We need the cap for the button of a hand pipette. The thumb presses it hundreds of times a shift, with up to 35 N, and gloved fingers turn it to set the volume, against up to 50 N mm.

It sits on the head of a plastic stem. The head is 4.7 mm high. It has ten sides, is 16.4 mm across its corners at its lower edge and narrows upward by 3° a side. An 8.0 mm round bore runs 4 mm down from its top. The head overhangs the stem below it, so its underside can be reached.

With the button fully pressed, the pipette's handle lies 7 mm below the head's edge. The cap must turn the stem without slip and stay on for life, although it is fitted only once, by hand. It is wiped with 70% ethanol. Plan for 50,000 a year.

The cap has to drive the stem, stay on it and suit a gloved hand. It is moulded in polypropylene, which stands ethanol and stretches enough to snap on.

- **Drive:** the inside has ten flats that match the head, so torque does not depend on friction.
- **Hold:** a hollow spigot, 8.2 mm across and 4 mm long, presses into the 8.0 mm bore. A bead under the head catches it by 0.2 mm a side, should the press fit relax. Passing the head stretches the rim by 0.2 / 8.2 = 2.4%. The same give lets the bead strip off the mould core.
- **Grip:** the outside also has ten facets and is about 19 mm across. At 50 N mm, two opposed fingers each push with 50 / 19 = 2.6 N.
- **Thumb:** the top is flat, with its edge rounded to 2.2 mm.

Top and side walls are 1.3 to 1.5 mm thick, so the cap cools evenly.

The part in CadQuery (millimetres):

```python
"""Button cap."""

from math import radians, tan
import cadquery as cq

PLAY = 0.15  # a side, between mouldings
WALL = 1.6
STEM_D = 11.2
KNOB_R = 8.2
KNOB_H, KNOB_TAPER, BEAD_H, BEAD, CAP_SEAT, CAP_GRIP = 4.7, 3, 0.8, 0.2, 4, 0.2
CAP_R = 9.6
CAP_H = 7
CAP_BEVEL = 0.4
FACETS = 10

roof, spigot = BEAD_H + KNOB_H, (STEM_D + CAP_GRIP) / 2 - WALL
socket = ((KNOB_R + PLAY, 0), (KNOB_R - BEAD, BEAD_H - 0.3), (KNOB_R, BEAD_H), (KNOB_R - KNOB_H * tan(radians(KNOB_TAPER)), roof))

plan = cq.Sketch().regularPolygon(CAP_R, FACETS, 90).vertices().fillet(0.8)
cap = cq.Workplane("XY").placeSketch(plan).extrude(CAP_H, taper=1)
cap = cap.faces("<Z").edges().chamfer(CAP_BEVEL)
cap = cap.intersect(cq.Workplane("XY").circle(CAP_R).extrude(CAP_H).faces(">Z").edges().fillet(2.2))

# a bead catches under the stem's head, and the flats above it drive the stem
sections = [cq.Workplane("XY", origin=(0, 0, z)).polygon(FACETS, 2 * r).val() for r, z in socket]
cap = cap.cut(cq.Workplane(obj=cq.Solid.makeLoft(sections, True)))

end = roof - CAP_SEAT  # spigot, pressed into the stem
cap = cap.union(
    cq.Workplane("XZ")
    .polyline([(spigot - 1, end), (spigot - 0.3, end), (spigot, end + 1), (spigot, roof), (spigot - 1.1, roof)])
    .close()
    .revolve(360, (0, 0, 0), (0, 1, 0))
)

result = cap
```
